Near the ground, a street washer's wash bar is clamped to two upright posts. This lower crosspiece joins the posts and takes the bar's knocks; we build 30 a year.

Measured from its middle, the posts are 31.75 mm square tubes centred 146 to either side, and the bar's clamps sit 177 out on their front. A plate 6.35 thick and 96 wide at the root is welded on top and leads back to the swing pivot. Legs of 19 mm plate, for two shoes that ride over kerb edges, straddle the crosspiece from below at 96 to either side; together they bring about 560 N backward, 73 below its centre. A knock on the end of the bar puts up to 1.8 kN on one clamp, backward, before a safety pin gives way. The crosspiece is soaked whenever the vehicle washes.

Bending decides the section. The clamp's 1.8 kN acts 177 − 48 = 129 mm outside the pivot plate's edge, which makes 232 N m. In 31.75 mm S355 square tube with a 3 mm wall and corners rounded to 6 mm outside (2,685 mm³) that is 86 MPa. The shoes twist it with 560 N × 73 mm = 41 N m; half of that to each side gives only 4 MPa in a closed tube, one reason to prefer it to an open section.

Flat sides also suit the neighbours: the plate lies on the top face, and the legs fit over front, bottom and back.

The tube is sawn to 260.25, the clear width between the posts, so they can run on past it. Their walls then close both its ends. A sealed tube would blow out the last weld and later hold any water that got in, so one 4 mm hole in the middle of the underside serves as vent and drain.

The model, in FreeCAD:

```python
"""Head tie."""

import FreeCAD as App
import Part
from FreeCAD import Vector

DOWN = Vector(0, 0, -1)
TUBE_WALL = 3
VENT_D = 4
POST = 31.75
HEAD_POST_X = 146
size = POST
wall = TUBE_WALL
length = 2 * HEAD_POST_X - POST
holes = [(0, DOWN, VENT_D)]


def rounded_bar(side, radius):
    bar = Part.makeBox(length, side, side, Vector(-length / 2, -side / 2, -side / 2))
    long_edges = [e for e in bar.Edges if abs(e.Length - length) < 1e-6]
    return bar.makeFillet(radius, long_edges)


tube = rounded_bar(size, 2 * wall).cut(rounded_bar(size - 2 * wall, wall))
for x, side, d in holes:
    tube = tube.cut(Part.makeCylinder(d / 2, 2 * size, Vector(x, 0, 0), side))

result = tube
Part.show(result)
```
